Four of these rails run lengthwise in a parts cart's welded rack: two on the cart frame, two above them beside a loaded shelf. Measure from the rail's middle.

- End posts: 25 mm square tube, facing surfaces 1,275 mm apart.
- The lower rails lie on 30 mm square frame tubes and are bolted to them at ±552.5 mm. A 9 mm sleeve round each bolt passes through both tubes.
- The upper rails carry cross bearers every 124 mm, starting from the rear post's centre. Each bearer end brings 368 N from a 450 kg load.
- Props hold up the third bearer, and the cross tube three spaces farther on, 60 mm inboard of the rail.
- The rack is washed weekly and bins rub against it.
- 1,200 rails a year; one type for all four places is preferred.

Between post and prop the upper rail spans 372 mm and carries two bearers. Taken as simply supported, it bends with 368 × 0.124 = 46 N m. A 25 × 25 × 1.2 mm square tube has a section modulus of about 865 mm³, so it sees 53 MPa. The tube also matches the posts, which makes plain butt joints.

Washing and rubbing would wear paint through, so it is stainless 304, left bare. It is sawn to 1,275 mm and drilled.

Two 12 mm holes, at ±552.5 mm, go through top and bottom for the sleeves. The upper rails don't need them, but one drilled type avoids mix-ups. The cost is some strength: at the hole the modulus falls to about 540 mm³ and the stress is 36,000 / 540 = 67 MPa, which the tube still bears easily.

The holes leave a sleeve 1.5 mm all round, because rack and frame are welded separately, and their holes, 1,105 mm apart along the rail, can easily be 1 mm out of line. Holes of 9.2 mm would leave only 0.2 mm of play, too tight for the lower rails. On top of the lower rails, 18 mm washers cover the holes; 12 mm ones would press on the sleeves alone and leave the rack loose.

These figures rely on stiff props. Since they stand 60 mm inboard, the bearers can give a little, and the loaded rack should be tested.

The model, in FreeCAD:

```python
"""Rack long rail."""

import FreeCAD as App
import Part
from FreeCAD import Vector

RACK = 25
RACK_WALL = 1.2
POSTS_X = (-2577.5, -1832.5, -1277.5)
RACK_MID = (POSTS_X[0] + POSTS_X[2]) / 2
RACK_BOLT_X = (-2480, -1375)
CRUSH_HOLE = 12  # 1.5 all round the 9 mm sleeve, as rack and frame are welded separately; under an 18 mm washer
RACK_TUBE = (RACK, RACK, RACK_WALL)
LONG_RAIL_L = POSTS_X[2] - POSTS_X[0] - RACK
size = RACK_TUBE
length = LONG_RAIL_L
holes = [x - RACK_MID for x in RACK_BOLT_X]
d = CRUSH_HOLE


def rounded_bar(w, h, r):
    """Bar along x, centred on the origin, with its long edges rounded."""
    bar = Part.makeBox(length, w, h, Vector(-length / 2, -w / 2, -h / 2))
    return bar.makeFillet(r, [e for e in bar.Edges if e.BoundBox.XLength > length / 2])


w, h, wall = size
tube = rounded_bar(w, h, wall + 0.5).cut(rounded_bar(w - 2 * wall, h - 2 * wall, 0.5))
for x in holes:
    tube = tube.cut(Part.makeCylinder(d / 2, 2 * h, Vector(x, 0, -h)))

result = tube
Part.show(result)
```
